Datum: the underside of a fixed guide, on the stem's axis, at rest.
- Job: feeds liquid CO2 at 120 bar into a hollow stem, stops its upward travel at the datum, keeps it from turning, and works a switch. Moves 3 mm down.
- Stem: M8 x 1, its foot 11.2 mm below the datum, sealed by a 3 x 1.5 face O-ring.
- Feed: a union with a 4.5 mm long M5 thread and its own face seal, 14.4 mm below the datum, entering from the left.
- Right: a fixed upright plate, 23.5 to 25 mm from the axis, with a slot 13.1 mm wide that ends 6.5 mm below the datum.
- Switch button: 28.2 mm to the right, top 4 mm down; it must be met after 1 mm.
- Floor: 23.4 mm down.
- Hand twist on the stem: 1 Nm.
- 2,000 a year.

One milled piece does all four jobs. Its section, 12.7 x 19.05 mm, is that of bright flat bar in stainless 303, so its sides and top need no facing. Pressed fully down, it clears the floor by 1.3 mm.

To the right, a step leaves a tongue 3 mm thick that reaches 31 mm from the axis, over the switch button. Its underside starts 1 mm above the button. In the slot it has 0.2 mm each side, so the stem turns by only half a degree either way; 1 Nm there is about 41 N.

The stem's socket ends in a pocket for the O-ring, 1.2 mm deep. The 1.5 mm cord is squeezed by a fifth while the foot seats on metal.

The union's port is drilled from the left end and meets the 3 mm riser through a 2.2 mm gallery. Both are blind, so no plug is needed, and 3.5 mm of metal stays below.

The model, in CadQuery:

```python
"""Stem block. Leads the CO2 into the stem's foot; its tongue keeps the stem from turning and trips the switch."""

import cadquery as cq

PITCH = 1
M5 = 5
M5_PITCH = 0.8
STEM_BORE = 3
FOOT_THREAD = 8
SEAL_H = 1.2
SEAL_POCKET_D = 6
BLOCK_W, BLOCK_H, BLOCK_BACK, BLOCK_FRONT, TONGUE_L, TONGUE_H = 12.7, 19.05, 16, 7, 31, 3
SOCKET_L, SOCKET_THREAD_L = 11.2, 9.6
PORT_THREAD_L, PORT_L, PORT_DROP, GALLERY_D = 6.5, 8, 14.4, 2.2
RISER_L = PORT_DROP + GALLERY_D / 2

block = (
    cq.Workplane("XZ")
    .polyline([(-BLOCK_BACK, 0), (-BLOCK_BACK, -BLOCK_H), (BLOCK_FRONT, -BLOCK_H), (BLOCK_FRONT, -TONGUE_H), (TONGUE_L, -TONGUE_H), (TONGUE_L, 0)])
    .close()
    .extrude(BLOCK_W / 2, both=True)
)
for d, depth in ((FOOT_THREAD, SOCKET_THREAD_L), (FOOT_THREAD - PITCH, SOCKET_L), (SEAL_POCKET_D, SOCKET_L + SEAL_H), (STEM_BORE, RISER_L)):
    block = block.cut(cq.Workplane("XY").circle(d / 2).extrude(-depth))

port = cq.Workplane("YZ", origin=(-BLOCK_BACK, 0, -PORT_DROP))
for d, depth in ((M5, PORT_THREAD_L), (M5 - M5_PITCH, PORT_L), (GALLERY_D, BLOCK_BACK)):
    block = block.cut(port.circle(d / 2).extrude(depth, combine=False))

result = block
```
